Please design the pin that joins the feeding pawl to the lever of a pipe shear. It passes the whole cutting push, up to 2.8 kN, at every squeeze, for 130,000 squeezes.

All widths are measured from the tool's middle plane, front positive. The pawl has two legs, each from 4 to 6 mm out, with 5.1 mm eyes. Outside them are the lever's fork walls with 5 mm bores, from 6.5 mm to the outer faces at 11 mm. The front face has a counterbore 7.6 mm across, down to 10 mm. The faces carry a thin coat of paint. A small coil spring with a 5.7 mm bore sits round the pin between the legs.

The pin goes in from the front once pawl and spring are in place. It must stay put, and a repair shop must be able to take it out. We need 60,000 a year. Expect dust, grease and rain.

I start from bending. Each fork wall carries 1.4 kN, and at the back the wall's middle lies 3.75 mm outside the pawl leg's middle. That makes 1,400 x 3.75 = 5,250 N mm, or 455 MPa on a 4.9 mm pin. Through-hardened 42CrMo4 at 46 HRC has ample reserve and a surface that resists the pawl's eyes.

The blank is cold headed, grooved, hardened, ground and nickel plated. Soon after plating it is baked at about 200 °C, because the bath leaves hydrogen that can crack steel as hard as this. The 6.8 mm head sits in the counterbore. Only 0.8 mm of it stands above the face.

At the back the pin stands 2.2 mm out and takes a standard E-clip for a 3.2 mm neck. The groove is 0.65 mm wide and begins 0.2 mm beyond the face, which leaves room for the paint. It lies outside the fork, so the weakened section carries none of the bending. The clip comes off with pliers, and the tip is chamfered to find the bores.

CAD program (FreeCAD, mm):

```python
"""Pawl pin."""

import FreeCAD as App
import Part
from FreeCAD import Vector

PIN_D = 5
PIN_PLAY = 0.1
PAD_Z = 11
PIN_SEAT = 10
PIN_R = (PIN_D - PIN_PLAY) / 2
CLIP_GROOVE = (1.6, -PAD_Z - 0.85, -PAD_Z - 0.2)  # takes an E-clip DIN 6799 3.2
PAWL_PIN = [(2.1, -13.2), (PIN_R, -12.9), (PIN_R, PIN_SEAT + 0.1), (3.4, PIN_SEAT + 0.1), (3.4, 11.5), (3.1, 11.8)]

r, z0, z1 = CLIP_GROOVE

profile = [(0, PAWL_PIN[0][1]), *PAWL_PIN, (0, PAWL_PIN[-1][1]), (0, PAWL_PIN[0][1])]
wire = Part.makePolygon([Vector(x, 0, z) for x, z in profile])
pin = Part.Face(wire).revolve(Vector(0, 0, 0), Vector(0, 0, 1), 360)

groove = Part.makeCylinder(r + 2, z1 - z0, Vector(0, 0, z0)).cut(
    Part.makeCylinder(r, z1 - z0, Vector(0, 0, z0))
)

result = pin.cut(groove)
Part.show(result)
```
